A toothed endless track drives the front and rear rollers on each side of our pool robot. Positions are from the drive wheel's axis.

- Drive wheel: 46.4 mm across, 15 grooves.
- End wheels: 191 mm to each side and 60 mm down, 63 mm across, 20 grooves.
- Guide rollers: 64 mm to each side and 11 mm down, 32 mm across. They press on the track's outside.
- Grooves: 3.3 mm deep, 6.8 mm wide at the rim, 4.4 mm at the floor.
- Flanges on the end wheels leave 25.5 mm of width.
- Shoes: two curved walls of the side cover over the drive wheel, 30.7 mm from its axis. They keep a slack track from jumping.

All axes are fixed, and there is no tensioner. The drive pulls with up to 136 N. A flat floor lies 52 mm under the end wheels' axes and must not be touched, but the track should bite on step edges that reach up between them. Chlorinated water to 35 °C. Shops stretch it on by hand. 40,000 a year.

With fixed axes the track must be its own spring, so it has no cord. TPU of 95 Shore A stretches enough to go over the flanges, and resists wear. It must be an ether grade, which resists water too; ester grades break down in warm water.

The path round the wheels is 1,024 mm, which makes 98 teeth at the wheels' pitch of 10.45 mm. I mould the loop 1.2% short. With a band of 3.5 x 23.5 mm and a modulus near 55 MPa, that pulls about 55 N once it is on, and less as the TPU relaxes. The drive's 136 N is more than that: at full pull the run that leaves the drive wheel goes slack, and the run that enters it carries about 1.7 MPa. The shoes clear the lugs by only 1 mm, so the 3 mm teeth can't jump. The width leaves 2 mm of play between the flanges.

Teeth are 3 mm high and taper to 3.4 mm, clear of the groove's floor. Outside, every second tooth has a lug behind it, 3 mm high, for step edges. The lugs of the lower run stay 14 mm above a flat floor.

It is injected as a closed loop lying on its edge, so there is no glued joint to tear. Weld lines remain where the flows meet, but even at half of TPU's 40 MPa they bear the few MPa of pull and bending.

TPU clings to the mould, and square faces would drag over their whole 23.5 mm as the track comes out. So they have 0.5° of draft, all one way, and the mould parts at the thicker edge, off the running faces. The sizes are kept at mid-width; each face lies 0.1 mm further out at one edge and 0.1 mm further in at the other. A tooth's tip is then at most 3.6 mm wide over a groove floor of 4.4 mm, and the shoes clear the lugs by 0.8 to 1.2 mm, so the track can go on either way round.

The model, in build123d:

```python
"""Track. The origin lies on the floor, 112 mm under the drive wheel's axis; x runs along the robot, y up and z across the track's width."""

import math
from functools import cache
from build123d import *

ROLLER_Y, ROLLER_R = 191, 52
TRACK_W = 23.5
DRAFT = 0.5  # TPU clings to the mould
LEAN = TRACK_W / 2 * math.tan(math.radians(DRAFT))  # from its place at mid-width, a face lies this far out at z = 0 and this far in at z = TRACK_W
BAND, TOOTH_H, TOOTH_ROOT, TOOTH_TIP = 3.5, 3, 5.4, 3.4
LUG_H, LUG_ROOT, LUG_TIP = 3, 9, 6
TRACK_TEETH = 98
TOOTH_BACK = 0.25  # the teeth stand this far back along the loop: a drafted flank that crosses the line between a straight and an arc can cost the union that tooth
TRACK_SHORT = 1.2  # a slack track lies this far inside each wheel, which makes it 1.2% shorter than its path
END_R = 31.5
DRIVE_Z = 112
DRIVE_R = 23.2
GUIDE_R = 16
GUIDE_Y, GUIDE_Z = 64, 101


def outline(points, radii=None):
    """A polygon whose corners are rounded, each by its own radius."""
    with BuildSketch() as sketch:
        with BuildLine():
            Polyline(*points, close=True)
        make_face()
        for point, radius in zip(points, radii or ()):
            if radius:
                fillet(sketch.vertices().sort_by_distance((*point, 0))[0], radius)
    face = sketch.face()
    return face if face.normal_at().Z > 0 else -face


def polar(radius, angle):
    return radius * math.cos(math.radians(angle)), radius * math.sin(math.radians(angle))


def drafted(face):
    """A tooth or lug across the track's width, which has that face's size at mid-width."""
    with BuildPart() as body:
        with BuildSketch():
            add(face)
            offset(amount=LEAN, kind=Kind.INTERSECTION)
        extrude(amount=TRACK_W, taper=DRAFT)
    return body.part


TRACK_CIRCLES = [
    (Vector(ROLLER_Y, ROLLER_R), END_R + BAND / 2),
    (Vector(GUIDE_Y, GUIDE_Z), -(GUIDE_R + LUG_H + BAND / 2)),
    (Vector(0, DRIVE_Z), DRIVE_R + BAND / 2),
    (Vector(-GUIDE_Y, GUIDE_Z), -(GUIDE_R + LUG_H + BAND / 2)),
    (Vector(-ROLLER_Y, ROLLER_R), END_R + BAND / 2),
]


def track_line(out=0):
    """Arcs and straights, in turn, of the line that lies that far outside the middle of the slack band."""
    circles = [(centre, r - math.copysign(TRACK_SHORT, r)) for centre, r in TRACK_CIRCLES]
    pairs = list(zip(circles, circles[1:] + circles[:1]))
    normals = [math.degrees(math.atan2((b - a).Y, (b - a).X) - math.acos((r - s) / (b - a).length)) for (a, r), (b, s) in pairs]
    edges = []
    for k, ((a, r), (b, s)) in enumerate(pairs):
        wrap = (normals[k] - normals[k - 1]) % 360 - 360 * (r < 0)
        arc = [a + Vector(polar(r + out, normals[k - 1] + f * wrap)) for f in (0, 0.5, 1)]
        edges += [Edge.make_three_point_arc(*arc), Edge.make_line(arc[-1], b + Vector(polar(s + out, normals[k])))]
    return edges


@cache
def track_teeth():
    """Each tooth's place on the middle line: the number of its edge, its point and the direction of travel."""
    edges = track_line()
    pitch, teeth = sum(e.length for e in edges) / TRACK_TEETH, []
    for n in range(TRACK_TEETH):
        run, k = (n * pitch - TOOTH_BACK) % (TRACK_TEETH * pitch), 0
        while run > edges[k].length:
            run, k = run - edges[k].length, k + 1
        teeth.append((k, edges[k] @ (run / edges[k].length), edges[k] % (run / edges[k].length)))
    return teeth


@cache
def make_track():
    """Polyurethane of 95 Shore A, drawn slack: stretched on, it pulls 55 N and has the wheels' pitch."""
    places = [Pos(point) * Rot(0, 0, math.degrees(math.atan2(way.Y, way.X))) for _, point, way in track_teeth()]
    tooth = drafted(outline([(-TOOTH_ROOT / 2 - 0.5, 0), (TOOTH_ROOT / 2 + 0.5, 0), (TOOTH_TIP / 2, BAND / 2 + TOOTH_H), (-TOOTH_TIP / 2, BAND / 2 + TOOTH_H)]))
    lug = drafted(outline([(-LUG_ROOT / 2 - 0.5, 0), (LUG_ROOT / 2 + 0.5, 0), (LUG_TIP / 2, -BAND / 2 - LUG_H), (-LUG_TIP / 2, -BAND / 2 - LUG_H)]))
    with BuildPart() as track:
        for side, mode in ((1, Mode.ADD), (-1, Mode.SUBTRACT)):  # the band's outside, then the room inside it
            for z, lean in ((0, LEAN), (TRACK_W, -LEAN)):
                with BuildSketch(Plane.XY.offset(z)):
                    add(Face(Wire(track_line(side * (BAND / 2 + lean)))))
            loft(ruled=True, mode=mode)
        with Locations(*places):
            add(tooth)
        with Locations(*places[::2]):
            add(lug)
    return track.part


result = make_track()
```
